- Joins a boat's upright antenna to a fixed post and lets it fold 90° aft.
- Datum: the fold's pivot, on the face of a 40 mm friction washer that lies against the post.
- An M6 stud must be fixed on the pivot and point at the post. A hand knob on it pulls the joint tight.
- The antenna's axis is 20 mm from the washer's face. Its 36 mm socket stands 43 mm above the pivot, and its jack needs a 16.2 mm hole with a nut below.
- An 8 mm pin on the post, 26 mm below the pivot, is there to limit the fold at both ends.
- A branch may pull sideways with 20 N at the tip, 647 mm above the pivot: 13 N·m.
- Rain and fresh water. 60 a year.

The part is a cheek against the washer and a shelf for the antenna, so one bent sheet does both jobs. I choose 5 mm stainless 316 because the stud's M6 thread is cut straight into the sheet and sees the knob tightened again and again.

The cheek is a 32 mm radius disc about the pivot, which covers the washer, and a 48 mm wide neck rises from it. The 13 N·m sideways pull gives 13,000 / 200 mm³ = 65 MPa in the neck, about a third of yield.

The shelf turns over at 43 mm and reaches 38 mm, as far as the socket's outer edge. Its 16.2 mm hole is drilled after bending, which keeps the antenna's distance from the cheek true.

A quarter of the disc is cut away outside a 21 mm radius. The two ends of that notch meet the pin with the antenna upright and laid aft, so no separate stops are needed.

CAD program (build123d, mm):

```python
"""Pole bracket, about the fold's pivot on the washer's face: y is up, z points from the washer to the antenna, and aft is -x.

The constants named x and z are places on the boat, where z is up.
"""

from build123d import *

pole_x = 86
pole_pivot_z = 740
pole_foot_z = 783
ferrule_d = 36
jack_hole_d = 16.2
cheek_t, cheek_x = 5, 106
cheek_w = 48
cheek_r = 32
stop_pin_r = 26
stop_pin_d = 8


def flange(start, end, t, height):
    """A flange bent up at one thickness' radius, to the right of the line where the flat ends."""
    start, run = Vector(start), Vector(end) - Vector(start)
    with BuildPart(mode=Mode.PRIVATE) as bent:
        with BuildSketch(Plane(start, x_dir=run.cross(Vector(0, 0, 1)), z_dir=-run)):
            with BuildLine():
                RadiusArc((0, 0), (2 * t, 2 * t), -2 * t)
                Polyline((2 * t, 2 * t), (2 * t, height), (t, height), (t, 2 * t))
                RadiusArc((t, 2 * t), (0, t), t)
                Line((0, t), (0, 0))
            make_face()
        extrude(amount=-run.length)
    return bent.part


def facing(at, way, x_dir=None):
    return Location(Plane(at, x_dir=x_dir, z_dir=way))


cheek_flat = pole_foot_z - 2 * cheek_t - pole_pivot_z
cheek_reach = cheek_x - pole_x + ferrule_d / 2


def cheek_web():
    """About the pole's pivot. The notch's ends are the stops: upright, and laid aft."""
    with BuildSketch(mode=Mode.PRIVATE) as notch:
        with Locations((stop_pin_d / 2, stop_pin_d / 2)):
            Rectangle(2 * cheek_r, 2 * cheek_r, align=Align.MAX)
        Circle(stop_pin_r - stop_pin_d / 2 - 1, mode=Mode.SUBTRACT)
    with BuildSketch() as web:
        Circle(cheek_r)
        Rectangle(cheek_w, cheek_flat, align=(Align.CENTER, Align.MIN))
        add(notch.sketch, mode=Mode.SUBTRACT)
    return web.sketch


pole_hole = facing((0, cheek_flat + 2 * cheek_t, cheek_x - pole_x), (0, 1, 0))

with BuildPart() as bracket:
    extrude(cheek_web(), cheek_t, dir=(0, 0, 1))
    add(flange((cheek_w / 2, cheek_flat), (-cheek_w / 2, cheek_flat), cheek_t, cheek_reach))
    Hole(3, cheek_t)
    with Locations(pole_hole):
        Hole(jack_hole_d / 2, cheek_t + 1)

result = bracket.part
```
